This is the white left flank of a delivery robot, from the skirt to the head, and part of the fire enclosure round its battery wiring. Datum: the floor under the drive axle's middle, y rearward. The body is 459 mm wide. The frame's upright faces lie 202 to 204 mm off the middle. They hold rubber grommets of 8 mm bore at (y, height) = (-30, 320), (-30, 515), (-30, 790), (151, 770) and (-108, 122), and have screw holes reached from inside at y 151, heights 205, 395 and 495. In front, powered doors end along a line from y -108 at 250 up to -78 at 850. The back panels begin 196 mm off the middle. A scanner looks out sideways between about 213 and 244 up, as far back as y 53. No fastener may show. 3,000 a year.

No screw may show, so the skin is pushed onto the frame from the side and secured from within. Five hollow 9 mm pegs press into the 8 mm grommets, and three screws from inside keep it from being pulled off.

It is moulded in flame-retardant white ABS, 3 mm thick. Solid bosses would leave sink marks on such a large show face. The pegs are therefore cored until their root is about 1.8 mm thick, and each screw boss stands on a small roof with three 1.6 mm walls instead of on the skin itself.

The edges follow the neighbours: 1 mm behind the doors' line, which leaves half of a 2 mm gap, and 0.6 mm off the skirt. A long notch keeps the scanner's view free. At the top rear the edge sweeps forward round the neck with 28 mm corners.

CAD program (FreeCAD, mm):

```python
"""Left side skin."""

import math

import FreeCAD as App
import Part
from FreeCAD import Vector

DRAFT = 1
RIB_DRAFT = 0.6
WALL = 3
SEAM = 0.6
DOOR_GAP = 2
SCREEN_SLOPE = 25
SCREEN = App.Placement(Vector(0, -40, 1029), App.Rotation(Vector(1, 0, 0), SCREEN_SLOPE))
BODY_ROWS = [
    (-266, 50, 266, 50, 223, 3.8),
    (-269, 150, 269, 150, 226, 3.8),
    (-270, 250, 269, 250, 229, 3.8),
    (-259, 410, 267, 410, 229.5, 3.8),
    (-244, 580, 261, 580, 229.5, 3.8),
    (-229, 720, 254, 730, 229.5, 3.8),
    (-220, 810, 245, 880, 227, 3.8),
    (-213, 848, 190, 975, 223, 3.7),
]
CROWN_ROWS = [
    (-70, -215, 181, 218, 3.5, 3.1),
    (-42, -189, 177, 212, 3.4, 3.1),
    (-20, -166, 162, 203, 3.4, 3.2),
    (-5, -141, 139, 192, 3.5, 3.4),
    (0, -117, 117, 180, 3.6, 3.6),
]
SHOULDER_Z = 850
RECESS_EDGE = [(30, 845), (2, 856), (-64, 946), (-40, 985)]
RECESS_CORNER = 28
COWL_EDGE = -50
COWL_FRONT_Z = 951
BACK_SEAM_X = 196
DOOR_SEAM = [(-122, 40), (-108, 250), (-90, 590), (-78, 850), (-120, 925), (-120, 1000)]
SEAM_CORNER = 40
SKIRT_SIDE = [(140, 70), (168, 98)]  # y and z of the ramp up to a corner
SKIRT_BLENDS = (25, 6)  # at the foot and the top of a side ramp
SLOT_FRONT = -270
SLOT_FLOOR = 209
SLOT_ROOF = 246
SLOT_SLOPES = (1.6, 0.7)
SLOT_BACK = [(40, -160), (229, 57)]
BOSS_D, BOSS_BORE = 8.4, 3.5
ROOT_WALL = 0.6 * WALL  # the most that may stand on the back of a show face
PEG_D = 9
PIN_DRAFT = 0.5
DOGHOUSE, DOGHOUSE_WALL, DOGHOUSE_ROOF, DOGHOUSE_BOSS = 14, 1.6, 2.5, 8
SHEET = 2
CHASSIS_Z = 92
CHASSIS_T = 5
CHASSIS_TOP = CHASSIS_Z + CHASSIS_T
FRAME_X = 202
FRONT_UPRIGHT_Y = -30
REAR_WEB_Y = 151


def tan(degrees):
    return math.tan(math.radians(degrees))


def at(y, z):
    """A place on the left frame whose z axis points inward; a screw's head lies on that side."""
    turn = App.Rotation(Vector(0, 1, 0), Vector(0, 0, -1), Vector(-1, 0, 0), "ZXY")
    return App.Placement(Vector(FRAME_X, y, z), turn)


def block(x, y, z):
    return Part.makeBox(x[1] - x[0], y[1] - y[0], z[1] - z[0], Vector(x[0], y[0], z[0]))


def figure(points):
    """A polygon of y and z; a third number rounds that corner."""
    corners = []
    for before, point, after in zip(points[-1:] + points, points, points[1:] + points[:1]):
        corner = Vector(0, point[0], point[1])
        if len(point) == 2:
            corners.append([corner])
            continue
        r = point[2]
        a = (Vector(0, before[0], before[1]) - corner).normalize()
        b = (Vector(0, after[0], after[1]) - corner).normalize()
        half = a.getAngle(b) / 2
        middle = corner + (a + b).normalize() * (r / math.sin(half) - r)
        run = r / math.tan(half)
        corners.append([corner + a * run, middle, corner + b * run])
    edges = []
    for corner, following in zip(corners, corners[1:] + corners[:1]):
        if len(corner) == 3:
            edges.append(Part.Arc(*corner).toShape())
        edges.append(Part.LineSegment(corner[-1], following[0]).toShape())
    return Part.Face(Part.Wire(edges))


def prism(points):
    return figure(points).extrude(Vector(300, 0, 0))


def post(d, length, draft=RIB_DRAFT):
    """A drafted round post that grows from its tip at the origin, against the z axis."""
    return Part.makeCone(d / 2 + length * tan(draft), d / 2, length, Vector(0, 0, -length))


def drafted(outline, length):
    """A drafted block that grows from its outline, against the z axis."""
    wires = []
    for depth in (0, length):
        points = [Vector(x, y, -depth) for x, y in outline(depth * tan(RIB_DRAFT))]
        wires.append(Part.makePolygon(points + points[:1]))
    return Part.makeLoft(wires, True, True)


def reach(solid, place):
    """The way from a place inside the solid, against its z axis, to the solid's surface."""
    ray = Part.LineSegment(place.Base, place.multVec(Vector(0, 0, -100))).toShape()
    return ray.common(solid).Length


RING_STEPS = 20


def half_ring(row):
    """Points of a superellipse from its front round the left to its rear, and one more at each end."""
    front, rear, half = Vector(0, row[0], row[1]), Vector(0, row[2], row[3]), row[4]
    points = []
    for k in range(-1, RING_STEPS + 2):
        s, c = math.sin(math.pi * k / RING_STEPS), math.cos(math.pi * k / RING_STEPS)
        n = row[5] if c > 0 else row[-1]
        q = (abs(s) ** n + abs(c) ** n) ** (-1 / n)
        p = (front + rear) * 0.5 + (front - rear) * (q * c / 2)
        points.append(p + Vector(half * q * s, 0, 0))
    return points


def spline(points, start, end):
    """The cubic spline through evenly timed points, with the given speeds at its ends."""
    last = len(points) - 1
    speeds, ratios = [start], [0]
    for a, b in zip(points, points[2:]):
        ratios.append(1 / (4 - ratios[-1]))
        speeds.append(((b - a) * 3 - speeds[-1]) * ratios[-1])
    speeds.append(end)
    for k in range(last - 1, 0, -1):
        speeds[k] = speeds[k] - speeds[k + 1] * ratios[k]
    third = 1 / 3
    poles = [points[0], points[0] + start * third]
    for k in range(1, last):
        poles.append((points[k] + speeds[k] * third) * 2 - (points[k + 1] - speeds[k + 1] * third))
    poles += [points[-1] - end * third, points[-1]]
    curve = Part.BSplineCurve()
    knots = [float(k) for k in range(last + 1)]
    curve.buildFromPolesMultsKnots(poles, [4] + [1] * (last - 1) + [4], knots, False, 3)
    return curve.toShape()


def ring_wire(points, guide):
    start, end = (guide[2] - guide[0]) * 0.5, (guide[-1] - guide[-3]) * 0.5
    other = [Vector(-p.x, p.y, p.z) for p in reversed(points)]
    return Part.Wire([spline(points, start, end), spline(other, end, start)])


def lofted(rows, inset):
    """The solid through the rings, with its surface moved inward by inset."""
    net, wires = [half_ring(row) for row in rows], []
    for i, ring in enumerate(net):
        square = Vector(1, 0, 0).cross(ring[-2] - ring[1]).normalize()
        points = []
        for k in range(1, RING_STEPS + 2):
            along = (ring[k + 1] - ring[k]).normalize() + (ring[k] - ring[k - 1]).normalize()
            rises = [(net[j + 1][k] - net[j][k]).normalize() for j in (i - 1, i) if 0 <= j < len(net) - 1]
            normal = along.cross(sum(rises, Vector())).normalize()
            if i == len(net) - 1:
                normal = square
            elif len(rises) == 1:
                lean = normal.dot(square)
                normal = (normal - square * lean) * (1 / (1 - lean**2))
            points.append(ring[k] - normal * inset)
        wires.append(ring_wire(points, ring))
    return Part.makeLoft(wires, True, False, False, 8)


def body_rings():
    """The body's and the crown's rings, faired into one even run."""
    rows = [(*row, row[-1]) for row in BODY_ROWS]
    for height, front, rear, *shape in CROWN_ROWS:
        f, r = (SCREEN.multVec(Vector(0, v, height)) for v in (front, rear))
        rows.append((f.y, f.z, r.y, r.z, *shape))
    for _ in range(2):
        mids = [[(u + v) / 2 for u, v in zip(a, b)] for a, b in zip(rows, rows[1:])]
        kept = [[(u + 6 * v + w) / 8 for u, v, w in zip(*three)] for three in zip(rows, rows[1:], rows[2:])]
        rows = [rows[0], *(row for pair in zip(mids, [*kept, rows[-1]]) for row in pair)]
    return rows


# The outside, the middle and the inside of the body's wall
OUTSIDE, MIDDLE, INSIDE = [lofted(body_rings(), inset) for inset in (0, WALL / 2, WALL)]


def peg(tip, d=PEG_D):
    length = reach(INSIDE, tip)
    bore = round(d - 2 * (ROOT_WALL - length * (tan(RIB_DRAFT) + tan(PIN_DRAFT))), 1)
    pin = post(d, length + d).cut(post(bore, length + d, -PIN_DRAFT))
    return pin.transformed(tip.toMatrix()).common(MIDDLE)


def doghouse_room(length, beyond=1):
    """The hollow under a doghouse's roof, which a slide or lifter leaves against the tip's x axis."""
    half, depth = DOGHOUSE / 2 - DOGHOUSE_WALL, DOGHOUSE - DOGHOUSE_WALL + beyond

    def outline(grow):
        back, mouth = half + grow, half - depth - grow
        side = half + grow / math.cos(math.radians(DRAFT))
        v, w = (side + (half - x) * tan(DRAFT) for x in (back, mouth))
        return [(back, -v), (back, v), (mouth, w), (mouth, -w)]

    roof = App.Placement(Vector(0, 0, -DOGHOUSE_BOSS - DOGHOUSE_ROOF), App.Rotation(Vector(0, 1, 0), DRAFT))
    return drafted(outline, length).transformed(roof.toMatrix())


def doghouse(tip):
    def outline(grow):
        half = DOGHOUSE / 2 + grow
        return [(half, -half), (half, half), (-half, half), (-half, -half)]

    length = reach(OUTSIDE, tip)
    house = drafted(outline, length).translated(Vector(0, 0, -DOGHOUSE_BOSS))
    house = house.fuse(post(BOSS_D, DOGHOUSE_BOSS))
    house = house.cut(doghouse_room(length))
    bore = post(BOSS_BORE, DOGHOUSE_BOSS + DOGHOUSE_ROOF + 1.5, -RIB_DRAFT)
    house = house.cut(bore.translated(Vector(0, 0, 0.5)))
    return house.transformed(tip.toMatrix()).common(MIDDLE)


def panel(region):
    """The part of the body's wall that lies in a region."""
    return OUTSIDE.common(region).cut(INSIDE)


def over_screen(height):
    return block((-400, 400), (-600, 600), (height, 400)).transformed(SCREEN.toMatrix())


def ahead_of_seam(shift):
    """All that lies ahead of the doors' rear seam, moved back by shift."""
    line = [(y + shift, z) for y, z in DOOR_SEAM]
    line[3:5] = [(*p, SEAM_CORNER) for p in line[3:5]]
    return prism([(-400, line[0][1]), *line, (-400, line[-1][1])])


def under_shells(lift=0):
    """All that lies under the stepped line where the white shells meet the skirt."""
    (y0, low), (y1, high) = SKIRT_SIDE
    foot, top = SKIRT_BLENDS
    side = prism([(-400, low), (y0, low, foot), (y1, high, top), (400, high), (400, -50), (-400, -50)])
    return side.translated(Vector(0, 0, lift))


def recess_side():
    """The side outline of the recess round the neck."""
    a, b, c, d = RECESS_EDGE
    return [a, (*b, RECESS_CORNER), (*c, RECESS_CORNER), d]


def slot_wedge(end):
    """The space between the floor and the roof of the lidar slot."""
    ends = (SLOT_FRONT - 100, end)
    floor = [(y, SLOT_FLOOR + (y - SLOT_FRONT) * tan(SLOT_SLOPES[0])) for y in ends]
    roof = [(y, SLOT_ROOF - (y - SLOT_FRONT) * tan(SLOT_SLOPES[1])) for y in ends]
    return prism(floor + roof[::-1])


def sunk(places, depth):
    return [place * App.Placement(Vector(0, 0, -depth), App.Rotation()) for place in places]


SKIN_SCREWS = [at(REAR_WEB_Y, z) for z in (205, 395, 495)]
SKIN_PEG_POINTS = [(FRONT_UPRIGHT_Y, 320), (FRONT_UPRIGHT_Y, 515), (FRONT_UPRIGHT_Y, 790), (REAR_WEB_Y, 770)]
SKIN_GROMMETS = [at(y, z) for y, z in SKIN_PEG_POINTS]
TAIL_GROMMETS = [at(-108, CHASSIS_TOP + 25)]
PEG_PAST = 3


def cowl_region():
    return over_screen(COWL_EDGE).common(block((-400, 400), (-400, 400), (COWL_FRONT_Z, 1300)))


def make_left_side_skin():
    (y, z), *edge = recess_side()
    y -= (y - edge[0][0]) * (SHOULDER_Z - z) / (edge[0][1] - z)
    recess = prism([(300, SHOULDER_Z), (y, SHOULDER_Z), *edge, (0, 1100), (300, 1100)])
    slot_end = SLOT_BACK[1][1] - 4
    side = panel(block((BACK_SEAM_X, 300), (-200, 300), (60, 1050)))
    cowl = cowl_region().translated(Vector(0, 0, -SEAM))
    for cut in [ahead_of_seam(DOOR_GAP / 2), under_shells(SEAM), recess, cowl, slot_wedge(slot_end)]:
        side = side.cut(cut)
    for tip in sunk(SKIN_SCREWS, SHEET):
        side = side.fuse(doghouse(tip))
    for tip in sunk(SKIN_GROMMETS + TAIL_GROMMETS, -PEG_PAST):
        side = side.fuse(peg(tip))
    return side.removeSplitter()


result = make_left_side_skin()
Part.show(result)
```
